- Where two motor leads leave a robot's elbow casting, this piece closes the port round them.
- Datum: the port's axis.
- Boss: a machined face 56 mm across with a 33 mm bore; three M4 threads on a 45 mm circle, 120° apart. A 1 mm rubber gasket lies on it.
- Leads: they come through the centre with their plugs already on. A slit rubber grommet, made for a 28 mm hole in 2 mm sheet, then closes round them and must be held firmly.
- Load: light tugs from the leads as the arm moves.
- Surroundings: welding shop, dust and splashes, IP54.
- Quantity: 1,000 a year.

A plain disc is all that the boss needs: 56 mm across, flush with the casting, laser-cut from 2 mm DC01, tumbled and painted black.

The central hole is 28 mm, as the grommet asks. It is smaller than the port's 33 mm bore, so a rim of sheet stands 2.5 mm inside the bore all round, and the grommet's lip can catch behind it.

Three 4.5 mm holes on the 45 mm circle take M4 screws. They leave 3.25 mm of metal to the outer edge and 6.25 mm to the grommet's hole. The gasket is pressed between the screws by a short span of sheet, about 39 mm from one to the next, so no stiffening rim is needed.

CAD program (FreeCAD, mm):

```python
"""Port cover."""

import math
import FreeCAD as App
import Part
from FreeCAD import Vector

Z = Vector(0, 0, 1)

CENTRE = [(0, 0)]


def polar(r, degrees):
    return r * math.cos(math.radians(degrees)), r * math.sin(math.radians(degrees))


def ring(pcd, count, first=0):
    return [polar(pcd / 2, first + k * 360 / count) for k in range(count)]


CLEAR = {3: 3.4, 4: 4.5, 5: 5.5, 6: 6.6, 8: 9, 10: 11, 14: 15}  # ISO 273

PORT_D = 56  # the width of the port's boss


def pierced(outline, *holes):
    """A flat blank; holes are (diameter, spots)."""
    wires = [outline]
    for d, spots in holes:
        for u, v in spots:
            wires.append(Part.Wire(Part.makeCircle(d / 2, Vector(u, v, 0))))
    return Part.Face(wires, "Part::FaceMakerBullseye")


LID_T = 2
PLUG_WAY = 28


def port_blank(hole=PLUG_WAY):
    return pierced(Part.Wire(Part.makeCircle(PORT_D / 2)), (CLEAR[4], ring(45, 3)), (hole, CENTRE))


blank = port_blank()
thickness = LID_T

plate = blank.extrude(Z * thickness)

result = plate
Part.show(result)
```
